Two keys on the face of an ISO 297 no. 50 spindle nose turn the tool holder. This brief is for the key; with 60 heads a year we need 120.

Measure from the nose's face and the spindle axis. Each key sits in a slot 25.4 mm wide and 12.5 mm deep, with 0.6 mm radii along its floor. The slot runs from the taper's mouth, 69.85 mm across, to the nose's outside, 128.57 mm across, and the key must stay between the two. An M12 thread, 18 mm deep, lies in the slot's floor at radius 49.5 mm.

The BT50 holder's slots suit a 25.4 mm key that stands at most 12.5 mm proud. Its flange is 100 mm across, so it meets the key only out to radius 50.

Worst torque is 800 N m, in both directions. Shared by two keys at a mean radius of 43 mm, that is 9.3 kN each. Holders are changed often, among dry iron chips.

The holder presses on the key's flanks with up to 9.3 kN, first one way and then the other, and slides over them at each tool change. So the key is 42CrMo4, milled from square bar and hardened. The two flanks are ground afterwards to 25.4 mm, because hardening moves the metal and the key must fit its slot without shake. Blackening comes last.

It is 25 mm high: half sits in the spindle, half stands proud for the holder. Along the radius it measures 26 mm, from 36.5 to 62.5, which leaves 1.6 mm to the taper's mouth and, at the chamfered corners, 0.7 mm to the nose's outside.

All end edges are chamfered 0.8 mm. At the bottom that clears the slot's 0.6 mm radii, so the key seats flat; at the top it leads the holder on.

One M12 cap screw holds it, with the head sunk 1 mm below the top. The counterbore leaves 2.7 mm to each flank.

The part in build123d (millimetres):

```python
"""Drive key, drawn about its own centre, which lies in the plane of the nose's face, 49.5 from the spindle axis.

x runs along the radius, and z points out of the nose."""

from build123d import *

CLEARANCE = {3: 3.4, 5: 5.5, 6: 6.6, 8: 9, 12: 13.5}
COUNTERBORE = {5: (10, 5.5), 6: (11, 6.5), 8: (15, 9), 12: (20, 13)}
DRIVE_KEY = (26, 25.4, 25)
DRIVE_KEY_EDGE = 0.8


def bore(places, diameter, depth):
    with Locations(*places):
        Cylinder(diameter / 2, depth, align=(Align.CENTER, Align.CENTER, Align.MAX), mode=Mode.SUBTRACT)


def counterbore(places, size, thickness):
    bore(places, CLEARANCE[size], thickness)
    bore(places, *COUNTERBORE[size])


def drive_key_section(stock=0):
    with BuildSketch() as section:
        Rectangle(DRIVE_KEY[0], DRIVE_KEY[1] + stock)
        chamfer(section.vertices(), 1 + stock / 2)
    return section.sketch


with BuildPart() as key:
    extrude(drive_key_section(), DRIVE_KEY[2] / 2, both=True)
    chamfer([edge for k in (0, -1) for edge in key.edges().group_by(Axis.Z)[k]], DRIVE_KEY_EDGE)
    counterbore([Pos(0, 0, DRIVE_KEY[2] / 2)], 12, DRIVE_KEY[2])

result = key.part
```
